- One of four corner posts on which a 550 kg cabinet stands, 100 mm above the floor. Between them the plinth is open for a fork and for spanners, behind pull-off covers.
- Datum: the cabinet's outside corner, at floor level.
- A 3 mm anchor plate at the foot and a 3 mm head plate under the frame are welded inside it. Their bolts stand 32.5 mm from both faces.
- A cover on each side starts 80 mm from the corner, with its face 0.5 mm behind the cabinet's. It is a channel of 1.5 mm sheet from 3 to 97 mm high, with flanges 35 mm deep.
- Each cover has two ball studs at this end, 94 mm from the corner, 25 and 75 mm high. They snap into rubber grommets, which need 10 mm holes in a sheet whose front lies 20.5 mm behind the cabinet's face.
- The post may stand out at most 1.5 mm from the cabinet's faces.
- On an uneven floor two posts carry everything: 2.7 kN each.
- 2,400 a year, for dusty indoor rooms.

The post has to carry weight and also hold the ends of two covers. I make both from one piece of 2.5 mm steel, laser cut and bent five times, so no brackets have to be welded on and lined up.

Two legs of 80 mm form the corner. They stand 1 mm proud and end 1 mm short of the covers. Their ends turn inward, which stiffens the free edges. The folded wall has about 450 mm2 of section, so 2.7 kN gives only 6 MPa.

From each turned-in edge a tab runs on behind the cover, with its front 20.5 mm behind the cabinet's face. It has two 10 mm holes for the grommets. The tabs are 80 mm high, while the wall is 100, because they must pass between the cover's flanges. That leaves 5.5 mm above and below.

The main corner is bent last, when the smaller folds on both legs are finished.

The part in CadQuery (millimetres):

```python
"""Plinth corner. Its legs turn in and end in tabs, whose grommets take the strips' studs."""

import cadquery as cq

PLINTH_H = 100
PLINTH_LEG, PLINTH_PROUD, STRIP_IN = 80, 1, 0.5
PLINTH_T = 2.5
PLINTH_RETURN = 15
PLINTH_TAB = (105, 80)
STRIP_STUD_AT = 94
STRIP_STUD_PITCH = 50
STRIP_STUD = (8, 18)
SHEET_R = 2
GROMMET_D = 10
GROMMET_H = 2

t, (reach, h) = PLINTH_T, PLINTH_TAB
middle = PLINTH_LEG / 2 - PLINTH_PROUD
end = PLINTH_LEG - PLINTH_PROUD
tab = STRIP_IN + STRIP_STUD[1] + GROMMET_H

# Legs and returns: a square tube, open at its far corner
inside = (
    cq.Workplane("XY")
    .center(middle, middle)
    .rect(PLINTH_LEG - 2 * t, PLINTH_LEG - 2 * t)
    .extrude(PLINTH_H)
    .edges("|Z")
    .fillet(SHEET_R)
)
opening = (
    cq.Workplane("XY")
    .moveTo(PLINTH_RETURN, PLINTH_RETURN)
    .rect(PLINTH_LEG, PLINTH_LEG, centered=False)
    .extrude(PLINTH_H)
)
legs = (
    cq.Workplane("XY")
    .center(middle, middle)
    .rect(PLINTH_LEG, PLINTH_LEG)
    .extrude(PLINTH_H)
    .edges("|Z")
    .fillet(SHEET_R + t)
    .cut(inside)
    .cut(opening)
)

# Tab, bent out from the end of a return
grommets = (
    cq.Workplane("XZ", origin=(STRIP_STUD_AT, 0, PLINTH_H / 2))
    .rarray(1, STRIP_STUD_PITCH, 1, 2)
    .circle(GROMMET_D / 2)
    .extrude(-(tab + 2 * t))
)
flange = (
    cq.Workplane("XY", origin=(0, 0, (PLINTH_H - h) / 2))
    .polyline([
        (reach, tab),
        (reach, tab + t),
        (end - t, tab + t),
        (end - t, PLINTH_RETURN),
        (end, PLINTH_RETURN),
        (end, tab),
    ])
    .close()
    .extrude(h)
    .edges(cq.selectors.NearestToPointSelector((end, tab, PLINTH_H / 2)))
    .fillet(SHEET_R)
    .edges(cq.selectors.NearestToPointSelector((end - t, tab + t, PLINTH_H / 2)))
    .fillet(SHEET_R + t)
    .cut(grommets)
)

result = legs.union(flange).union(flange.mirror((1, -1, 0), (0, 0, 0)))
```
